- Closes the back of a robot's head, between crown, ears and neck.
- Two needed a year; it must come off alone, with hand tools.
- Sizes in mm from the middle of the nod axis, head level: x right, y forward, z up.
- The head's common outer surface runs down the middle through y = -48 at z = 39, -54 at z = 21 and -50 at z = 1. The skull lies 2.8 under it.
- M2 threads in flat bosses, 2.5 under the surface, at about (0,-44,42) and (±44,-25,8).
- The crown cover's rear edge is at z = 46.7 in the middle and falls to 18 at the sides. The ears end at about y = -21.
- Below z = -5 the middle of the nape must stay free for moving cables.
- Handling is the only load.

With no load and no openings, this is a plain skin whose seams and surface matter most.

Its outline follows the crown cover with a narrow seam, and its lower edge stops at z = -5 in the middle, clear of the cables, and dips to about -8 at the corners, beside them. The edges are cut toward the middle of the nod axis, like the neighbours', and rounded by 0.8 mm, so the seam looks even from every side. That is nearly square to the curved surface at the top, but about 30° off square at the lower edge, which meets no other cover.

The wall is 2 mm, 0.8 mm off the skull. Three screws are enough: one at the top centre and one low on each side. A pad behind each closes the gap to its boss, and a counterbore leaves 1.3 mm of plastic under the head.

It is white PLA, printed upright on its lower edge. The corners reach 3 mm lower than the middle, so this edge needs supports and a brim. The surface curves in strongly toward the top, where layers show as steps, so I use fine layers of 0.12 mm.

The model, in build123d:

```python
"""Rear head cover."""

import math
from functools import cache
from build123d import *

WALL = 2
EDGE_R = 0.8
HEAD_SEAT = 1.2  # floor of the screw heads' counterbores
BOSS_SEAT = 2.5  # where a cover's pad meets the structure's boss
PAD_D = 5.6
CLEARANCE = {2: 2.4, 2.5: 2.9, 3: 3.4}
COUNTERBORE = {2: 4.3, 3: 6.2}
HEAD_ROWS = [  # about the nod axis, with the head level
    (-44, 6, 66, 56, 2.2, 2.3, 61), (-42, 21, 70, 31, 2.2, 2.4, 46), (-33, 35, 73.5, -2, 2.2, 2.6, 28), (-17, 42.5, 77, -34, 2.4, 2.9, 11.5),
    (1, 47, 75.5, -50, 2.6, 2.9, 2), (21, 47.5, 69, -54, 2.8, 2.7, 2.5), (39, 45, 62.5, -48, 3.1, 2.6, 5), (53, 40.5, 47.5, -31, 3.2, 2.6, 9.5),
    (62, 28.5, 33.5, -9, 3.2, 2.7, 14), (64, 6, 20.5, 10.5, 2.7, 2.6, 15.5)]
REAR_LINE = [(0, -42, 45.5), (13, -42, 44.8), (25, -41, 42.3), (33.5, -37, 37.8), (39, -31, 33.4), (43, -24, 29), (45.5, -18, 23.6), (46.5, -13, 17, 2), (46.5, -18, 9.5), (45, -22, 2.5),
             (42, -24, -8.5, 3), (38.5, -30, -8), (32, -39, -6.5), (20, -45, -5.2), (0, -47, -5)]
FACE_SCREWS = [(0, 36.5, 61), (47, 21, 12)]
JAW_SCREWS = [(0, 62, -44), (43.5, 22.5, -10.5)]
CROWN_SCREWS = [(47, 8.5, 23.5), (46, -11.5, 24)]
REAR_SCREWS = [(0, -44.5, 42), (44.5, -25.5, 8.5)]
EAR_SCREWS = [(45.5, 11.5, -3.5), (45, -15, -1.8)]
UP = (Align.CENTER, Align.CENTER, Align.MIN)


def faired(rows, steps):
    """More rows between the given ones, on a smooth curve through them."""
    poles = list(rows)
    for _ in range(20):
        for i in range(1, len(rows) - 1):
            poles[i] = [(6 * v - a - b) / 4 for v, a, b in zip(rows[i], poles[i - 1], poles[i + 1])]
    return [[(1 - t) * a + t * b + t * (1 - t) * ((2 - t) * (p - a) + (1 + t) * (q - b)) for a, b, p, q in zip(rows[i], rows[i + 1], poles[i], poles[i + 1])]
            for i in range(len(rows) - 1) for t in (k / steps for k in range(steps))] + [rows[-1]]


def quadrant(z, half, end, fullness, mid, count):
    """Points of a quarter section, from the widest line round to the centre plane."""
    swell = 3 / (2 + math.cos(math.pi / 2 / count))
    turns = [(math.cos(k * math.pi / 2 / count), math.sin(k * math.pi / 2 / count)) for k in range(count + 1)]
    return [Vector(half * c * r, mid + (end - mid) * s * r, z) for c, s in turns for r in [swell * (abs(c) ** fullness + s ** fullness) ** (-1 / fullness)]]


def both_sides(half):
    """A closed ring from its right half, which starts and ends on the centre plane."""
    return [*half, *((-x, *rest) for x, *rest in map(tuple, half[-2:0:-1]))]


def closed_curve(points, corners):
    """A smooth closed curve along the points, which turns tightly at the corners {index: rounding}."""
    poles = []
    for i, p in enumerate(points):
        before, after = (p + (q - p) * min(corners.get(i, 0) / (q - p).length, 0.35) for q in (points[i - 1], points[(i + 1) % len(points)]))
        poles += [before, p, after] if i in corners else [p]
    return Wire([Edge.make_bspline(poles, range(len(poles) + 1), 3, periodic=True)])


def lofted(rings, depth, corners=None):
    """The solid through the rings of points, its surface moved inward by depth (a size, or a function of the point)."""
    sections = []
    for k, ring in enumerate(rings):
        below, above, moved = rings[max(k - 1, 0)], rings[min(k + 1, len(rings) - 1)], []
        for i, p in enumerate(ring):
            along = (p - ring[i - 1]).normalized() + (ring[(i + 1) % len(ring)] - p).normalized()
            moved.append(p - along.cross(above[i] - below[i]).normalized() * (depth(p) if callable(depth) else depth) * 2 / along.length)
        if k in (0, len(rings) - 1):
            level = sum(p.Z for p in moved) / len(moved)
            moved = [Vector(p.X, p.Y, level) for p in moved]
        sections.append(closed_curve(moved, corners or {}))
    return Solid.make_loft(sections)


def rounded_body(rows, depth=0, steps=3, count=8):
    halves = [quadrant(z, half, back, rear, mid, count)[::-1] + quadrant(z, half, front, fore, mid, count)[1:] for z, half, front, back, fore, rear, mid in faired(rows, steps)]
    return lofted([[Vector(p) for p in both_sides(half)] for half in halves], depth)


@cache
def head_skin(depth=0):
    return rounded_body(HEAD_ROWS, depth)


def wedge(line, apex, axis, reach=170):
    """All that lies within a cover's outline as seen from a point inside the body, so that the cover's edge is cut toward that point."""
    apex, axis, points = Vector(apex), Vector(axis).normalized(), [Vector(p[:3]) for p in line]

    def leg(i, j):
        j %= len(line)
        own, other = (min(line[k][3] / (points[j] - points[i]).length, 0.5) if len(line[k]) > 3 else None for k in (i, j))
        return points[i] + (points[j] - points[i]) * (own or 1 - (other or 0.5))

    def far(*poles):
        depths = [(p - apex).dot(axis) / reach for p in poles]
        poles = [apex + (p - apex) / depth for p, depth in zip(poles, depths)]
        return Edge.make_bezier(*poles, weights=depths) if len(poles) > 2 else Edge.make_line(*poles)

    edges = []
    for i, p in enumerate(points):
        end, start = leg(i, i + 1), leg((i + 1) % len(line), i)
        edges += [far(leg(i, i - 1), p, end)] + ([far(end, start)] if (end - start).length > 0.001 else [])
    return Solid.make_loft([Vertex(apex), Wire(edges)], ruled=True)


def cover_blank(skin, line, apex, axis, edge=EDGE_R):
    """The solid under a cover, with the cover's outer edge rounded."""
    with BuildPart() as blank:
        add(skin)
        add(wedge(line, apex, axis), mode=Mode.INTERSECT)
        flanks = [f for f in blank.faces() if any((Vector(v) - apex).length < 0.01 for v in f.vertices())]
        if edge:
            fillet([e for f in flanks for e in f.edges() if e.distance_to(apex) > 1], edge)
    return blank.part


def seat(skin, point):
    """The place on the skin nearest to the point, with z outward."""
    face = min(skin.faces(), key=lambda f: f.distance_to(point))
    at = face.closest_points(point)[0]
    return Plane(at, z_dir=face.normal_at(at)).location


def seats(skin, points, sides=(1, -1)):
    return [seat(skin, (side * x, y, z)) for x, y, z in points for side in (sides if x else (1,))]


def sunk(places, depth):
    return [place * Pos(0, 0, -depth) for place in places]


@cache
def head_seats():
    return {name: seats(head_skin(), points, sides) for name, points, sides in
            (("Face cover", FACE_SCREWS, (1, -1)), ("Jaw cover", JAW_SCREWS, (1, -1)), ("Crown cover", CROWN_SCREWS, (1, -1)), ("Rear head cover", REAR_SCREWS, (1, -1)),
             ("Right ear", EAR_SCREWS, (1,)), ("Left ear", EAR_SCREWS, (-1,)))}


def screw_seats(places):
    """In a cover: a pad behind, a clearance hole and a counterbore for each M2 screw."""
    with Locations(*sunk(places, BOSS_SEAT)):
        Cylinder(PAD_D / 2, BOSS_SEAT - HEAD_SEAT, align=UP)
        Cylinder(CLEARANCE[2] / 2, 12, mode=Mode.SUBTRACT)
    with Locations(*sunk(places, HEAD_SEAT)):
        Cylinder(COUNTERBORE[2] / 2, 8, align=UP, mode=Mode.SUBTRACT)


with BuildPart() as cover:
    add(cover_blank(head_skin(), both_sides(REAR_LINE), (0, 0, 0), (0, -1, 0.3)))
    add(head_skin(WALL), mode=Mode.SUBTRACT)
    screw_seats(head_seats()["Rear head cover"])

result = cover.part
```
